Four of these planet gears share the output stage of a 200 N m tightening spindle, so the yearly need is 1,600.

The datum is the planet's own axis, 18 mm from the spindle's. The sun has 20 teeth and the ring gear 52, both module 1 with 25° pressure angle. The planet turns on a hardened 6 mm pin, on two needle cages 6 × 9 × 10 mm. It sits in a carrier window 28.2 mm long and 19.5 mm wide. At each end a bronze shim with a 1 mm thick head separates it from the cheek; the shim's neck, 9.05 mm across and 2.8 mm long, is pressed into the planet.

At peak each mesh pushes with 1,390 N, and the teeth bend both ways in every turn. Against its carrier the planet turns at up to 950 rpm, packed in grease.

Sun and ring leave one tooth count: (52 − 20) / 2 = 16. What remains is to carry the load in a small wheel.

Face width is 26 mm, all that the window allows once two 1 mm shim heads and 0.2 mm of play are taken off. That spreads 1,390 N to 53 N per millimetre of tooth. The teeth are hobbed in 16MnCr5 and case-hardened, since they need hard flanks and a tough root under reversed bending.

The pin's bearings take both meshes, 2,780 N. The needles run directly in the planet's bore, ground to G6 at about 9.01 mm. Only 2.2 mm of metal lies between this bore and the tooth root, and a separate outer race would have to come out of it.

The bore is plain from end to end. It is ground in one pass, and its last 3 mm at each end hold the shims' necks. The 18 mm tip circle clears the window by 0.75 mm a side.

CAD program (CadQuery, mm):

```python
"""Large planet."""

import math
import cadquery as cq

EDGE = 0.4
LARGE_PLANET = (1, 16)
BACKLASH, PRESSURE_ANGLE = 0.08, 25
LARGE_NEEDLES = (6, 9, 10)
RACE_OVER = 0.01
LARGE_FACE = 26


def polar(r, angle):
    return r * math.cos(math.radians(angle)), r * math.sin(math.radians(angle))


def tip_d(gear):
    return gear[0] * (gear[1] + 2)


def half_tooth(gear, thin, r):
    """The angle from the middle of a tooth to its flank at radius r."""
    alpha, pitch_r = math.radians(PRESSURE_ANGLE), gear[0] * gear[1] / 2
    roll = math.acos(min(pitch_r * math.cos(alpha) / r, 1))
    return math.degrees((math.pi * gear[0] / 2 - thin) / (2 * pitch_r) + math.tan(alpha) - alpha - math.tan(roll) + roll)


def teeth(gear):
    """Involute outline with a tooth on +x."""
    m, count = gear
    pitch_r, step = m * count / 2, 360 / count
    base_r = pitch_r * math.cos(math.radians(PRESSURE_ANGLE))
    low, top = max(base_r, pitch_r - m), pitch_r + 1.05 * m
    root_r = pitch_r - 1.25 * m
    root_half = step / 2 - math.degrees(0.35 * m / pitch_r)

    def half(r):
        return half_tooth(gear, BACKLASH, r)

    edges = []
    for k in range(count):

        def spot(r, angle):
            return cq.Vector(*polar(r, k * step + angle))

        for side in (-1, 1):
            foot, root = spot(low, side * half(low)), spot(root_r, side * root_half)
            edges.append(cq.Edge.makeThreePointArc(*[spot(r, side * half(r)) for r in (low, pitch_r, top)]))
            edges.append(cq.Edge.makeTangentArc(foot, foot * -1, root))
        edges.append(cq.Edge.makeLine(spot(top, -half(top)), spot(top, half(top))))
        edges.append(cq.Edge.makeLine(spot(root_r, root_half), spot(root_r, step - root_half)))
    return cq.Wire.assembleEdges(edges)


gear = LARGE_PLANET
length = LARGE_FACE
bore = LARGE_NEEDLES[1] + RACE_OVER

blank = (
    cq.Workplane("XY")
    .circle(tip_d(gear) / 2)
    .circle(bore / 2)
    .extrude(length)
    .faces("<Z or >Z")
    .edges()
    .chamfer(EDGE)
)
toothed = cq.Workplane("XY").add(teeth(gear)).toPending().extrude(length)

result = blank.intersect(toothed)
```
